Three of these hold up a folding charcoal grill, so 60,000 are needed a year. Take the pivot as datum: a 4 mm pin between bracket ears 27 mm apart inside. In use the ground is 161.5 mm below the pivot and the leg leans outward by 18°. Packed, it lies nearly level, pointing to the grill's axis 191.5 mm away, where the three must not meet; a plate then lies 7.7 mm above the pivot. A 2.5 mm spring-wire link hooks into the leg 95 mm from the pivot, its two ends springing outward to 34 mm overall. Packed, the link, 21.5 mm wide, must lie within the leg's own outline. The foot takes up to 145 N upward, 28 mm further out than the link's hook. It stands on wet ground.

The link must disappear into the leg when packed, which points to a channel open on that side. I press it from 1.2 mm stainless 304 in a progressive die. It is 25 mm wide, which leaves 1 mm each side in the bracket and 22.6 mm inside for the 21.5 mm link.

The channel is 12.5 mm deep. The pivot lies 7 mm from the outer face, so only 5.5 mm stands above it when packed, under a plate at 7.7 mm. The worst bending is at the link's 3 mm holes: 145 N × 28 mm over a section modulus of about 79 mm³ gives 51 MPa, a quarter of yield.

From pivot to foot the leg measures 171 mm, which stops it 20 mm short of the grill's axis when packed. The flanges' lower ends are cut at 18°, so they stand flat on the ground. The pivot hole is 4.3 mm, loose enough to swing freely. The web has a 6 mm hole near the foot.

The model, in FreeCAD:

```python
"""Leg."""

from math import cos, radians, sin, tan

import FreeCAD as App
import Part
from FreeCAD import Vector

STRIP = 1.2  # legs and brackets
PIVOT_Z = 161.5
LEG_W, LEG_DEPTH, LEG_BACK, LEG_SPLAY = 25, 12.5, 7, 18  # LEG_BACK: from the pivots to the outer face
LEG_L = (PIVOT_Z + (LEG_BACK - 2 * STRIP) * sin(radians(LEG_SPLAY))) / cos(radians(LEG_SPLAY))
FOOT_HOLE_D, FOOT_HOLE_UP = 6, 9
EAR_L = 5.5
EAR_R = 4
PIN_D = 4
PIVOT_PLAY = 0.3
LINK_DROP = 95
LINK_HOLE_D = 3
LEG_EDGE = LEG_BACK - LEG_DEPTH
LEG_SIDE = [(LEG_BACK, EAR_L), (LEG_EDGE, EAR_L), (LEG_EDGE, (LEG_DEPTH - 2 * STRIP) * tan(radians(LEG_SPLAY)) - LEG_L),
            (LEG_BACK - 2 * STRIP, -LEG_L), (LEG_BACK, -LEG_L)]


def rounded_bar(back, length, width, radius):
    """An upright bar that ends at x = back, with its two upright edges there rounded."""
    bar = Part.makeBox(length, width, 3 * LEG_L, Vector(back - length, -width / 2, -1.5 * LEG_L))
    edges = [e for e in bar.Edges
             if abs(e.CenterOfMass.x - back) < 1e-4 and abs(e.CenterOfMass.z) < 1e-4]
    return bar.makeFillet(radius, edges)


def channel(width, side):
    """A channel of strip, open toward -x and cut to a side view whose ear has the pivot hole."""
    back = side[0][0]
    ear_x, ear_z = side[1]
    outside = rounded_bar(back, width, width, 2 * STRIP)
    inside = rounded_bar(back - STRIP, width, width - 2 * STRIP, STRIP)
    pivot = Part.makeCylinder((PIN_D + PIVOT_PLAY) / 2, 2 * width, Vector(0, -width, 0), Vector(0, 1, 0))

    points = [Vector(x, -width, z) for x, z in side]
    profile = Part.Face(Part.makePolygon(points + points[:1]))
    body = profile.extrude(Vector(0, 2 * width, 0))
    ear_edges = [e for e in body.Edges
                 if abs(e.CenterOfMass.x - ear_x) < 1e-4 and abs(e.CenterOfMass.z - ear_z) < 1e-4]
    body = body.makeFillet(EAR_R, ear_edges)
    return body.common(outside).cut(inside).cut(pivot)


link_hole = Part.makeCylinder(LINK_HOLE_D / 2, 2 * LEG_W, Vector(0, -LEG_W, -LINK_DROP), Vector(0, 1, 0))
foot_hole = Part.makeCylinder(
    FOOT_HOLE_D / 2, 3 * STRIP, Vector(LEG_BACK - 2 * STRIP, 0, FOOT_HOLE_UP - LEG_L), Vector(1, 0, 0)
)

result = channel(LEG_W, LEG_SIDE).cut(link_hole).cut(foot_hole)
Part.show(result)
```
